A lifting foot sits at the bottom of an upright spindle, turns with it, and carries a quarter of a car body. Its hub joins the spindle to the foot's welded plates. 160 are made a year.

- Spindle end: 50 mm in diameter less 0.08 mm of play, with a shoulder 95 mm above the foot's sole and a lock nut below, whose top is 25 mm above the sole.
- Key: 14 x 9 x 50 mm with round ends, sunk 5.5 mm into the spindle on the side where the deck lies.
- Foot plates: two upright sides whose inner faces are 90 mm apart, and a level deck that starts 45 mm from the axis. All are welded to the hub.
- Load: 2.45 kN downward, 362 mm from the axis, or twice that if the body rocks; up to 270 N m about the axis if the carrier hits its end stop.
- The foot must come off for repair.

The plates need flat faces 90 mm apart and 45 mm from the axis, and a 90 mm square bar has them as bought. I saw off 72 mm in weldable S235 and face both ends square to the bore, as nut and shoulder clamp on them. That leaves 70 mm, the distance from nut to shoulder.

The load tips the foot with 2.45 kN x 362 mm = 888 N m. The keyway lies on the loaded side and leaves 36 mm of the bore's width there. Over the full 70 mm of bore the peak pressure is about 6 x 888,000 / (36 x 70²) = 30 MPa, or 60 MPa if the body rocks, so the hub needs no more length.

The bore is 50 mm with a 0.8 mm lead-in at the top, where the spindle enters. One keyway is broached right through, 14 mm wide and reaching 28.8 mm from the axis, which leaves 0.3 mm over the key. At 270 N m the key takes 10.8 kN, or 16 MPa in shear. Its flank presses on the hub with 10,800 / (3.5 x 36) = 86 MPa, against a yield of about 215 MPa for S235 this thick. It also fixes the foot's direction each time it is refitted.

CAD program (CadQuery, mm):

```python
"""Foot hub. z = 0 is its underside, 25 mm above the foot's sole; x points along the deck, toward the load."""

import cadquery as cq

LEAD_IN = 0.8
FOOT_HUB = (90, 90, 70)
FOOT_BORE = 50
KEY_W, KEY_H, KEY_DEPTH = 14, 9, 5.5  # DIN 6885 A

keyway_reach = FOOT_BORE / 2 - KEY_DEPTH + KEY_H + 0.3

# A through bore along z with a lead-in at its top, and its keyway.
hub = (
    cq.Workplane("XY")
    .box(*FOOT_HUB, centered=(True, True, False))
    .faces(">Z")
    .workplane()
    .hole(FOOT_BORE)
    .faces(">Z")
    .edges("%CIRCLE")
    .chamfer(LEAD_IN)
)
keyway = cq.Workplane("XY").box(keyway_reach, KEY_W, FOOT_HUB[2], centered=(False, True, False))

result = hub.cut(keyway)
```
